The battery of a camera quadcopter hangs under a tray that slides fore and aft on two rails. Design the tray's plate; its centre is the datum, x across and y along.
- Pack: 138 x 43 x 39 mm, 0.55 kg, lying along y flat against the underside, held by two 20 mm straps that must not wander.
- Four plastic brackets stand on top and ride on the rails. Their pilot holes, 6.8 mm deep, for 2.2 x 8 mm thread-forming screws, are at x ±23 and ±37, y ±22.5.
- Nothing may press into the pack, whose skin is soft.
- Landings multiply the load by three.
- Legs stand at x = ±46, and the camera's mount comes within 78 mm ahead.
- Keep it cheap and light. Production is 2,000 a year.

A soft pack against the underside rules out screw heads that stand proud, since the inner row at x = ±23 comes right to the pack's edge. The screws are countersunk, with 4.4 mm heads 0.2 mm below the face. That countersink is 1.2 mm deep. In 2 mm sheet it leaves 0.8 mm under the head; in 1.5 mm only 0.3 mm would remain.

The load is small: three times 5.5 N is about 16 N. So phenolic laminate serves, drilled, countersunk and routed in one set-up.

The body is 43 mm wide, like the pack, and 121 mm long. Lugs 81 mm across carry the brackets. Small ears at both ends widen it to 49 mm. Lug and ear stand 23.5 mm apart, and the rounds at their roots leave 19.6 mm of straight edge. A 20 mm strap just fills that, barely touching the rounds, and can't slide off. A middle window and two slots open the plate further.

The model, in CadQuery:

```python
"""Battery plate, drawn upside down: the countersunk face, on top here, is the underside in use. The pack hangs against it in two 20 mm straps, each between the lugs and the ears."""

import cadquery as cq

THICK_SHEET = 2
RELIEF_R = 0.9  # at the corners of the ears and end notches
RAIL_SPAN = 60
HANGER_SCREWS = 14
HANGER_HOLE = 2.4
TRAY_W, LUG_L, LUG_R = 81, 17, 3
BATTERY_PLATE = (43, 121)
BATTERY_HANGERS = 45
BATTERY_EAR, BATTERY_END_NOTCH = (49, 6), (32, 2)
BATTERY_WINDOW, BATTERY_SLOT, BATTERY_SLOT_AT = (23, 27), (14, 3), 17.5
FLUSH_HEAD_D, FLUSH_SUNK = 4.4, 0.2  # the screws' heads lie under the face that the pack bears on
COUNTERSINK_D = FLUSH_HEAD_D + 2 * FLUSH_SUNK
SIDES = (-1, 1)


def quartered(x, y):
    """A point and its mirror images about both axes."""
    return [(i * x, j * y) for i in SIDES for j in SIDES]


def pair(spacing):
    """Two points on the y axis, evenly about the origin."""
    return [(0, side * spacing / 2) for side in SIDES]


def hanger_holes(spacing):
    """Screw holes of four hangers, two on each rail."""
    return [(x + side * HANGER_SCREWS / 2, y) for x, y in quartered(RAIL_SPAN / 2, spacing / 2) for side in SIDES]


width, length = BATTERY_PLATE
ears = cq.Workplane("XY").pushPoints(pair(length - BATTERY_EAR[1])).rect(*BATTERY_EAR).extrude(THICK_SHEET)
notches = (
    cq.Workplane("XY").pushPoints(pair(length - BATTERY_END_NOTCH[1])).rect(*BATTERY_END_NOTCH).extrude(THICK_SHEET)
)
lugs = (
    cq.Workplane("XY")
    .pushPoints(pair(BATTERY_HANGERS))
    .rect(TRAY_W, LUG_L)
    .extrude(THICK_SHEET)
    .edges("|Z")
    .fillet(LUG_R)
)
window = cq.Workplane("XY").rect(*BATTERY_WINDOW).extrude(THICK_SHEET).edges("|Z").fillet(LUG_R)

plate = (
    cq.Workplane("XY")
    .rect(width, length)
    .extrude(THICK_SHEET)
    .union(ears)
    .cut(notches)
    .edges("|Z")
    .fillet(RELIEF_R)
    .union(lugs)
)
plate = (
    plate.edges("|Z")
    .filter(lambda e: abs(abs(e.Center().x) - width / 2) < 0.01 and abs(e.Center().y) < BATTERY_HANGERS)
    .fillet(LUG_R)
    .cut(window)
)
plate = (
    plate.faces(">Z")
    .workplane(origin=(0, 0, 0))
    .pushPoints(pair(2 * BATTERY_SLOT_AT))
    .slot2D(*BATTERY_SLOT)
    .cutThruAll()
)
plate = (
    plate.faces(">Z")
    .workplane(origin=(0, 0, 0))
    .pushPoints(hanger_holes(BATTERY_HANGERS))
    .cskHole(HANGER_HOLE, COUNTERSINK_D, 90)
)

result = plate
```
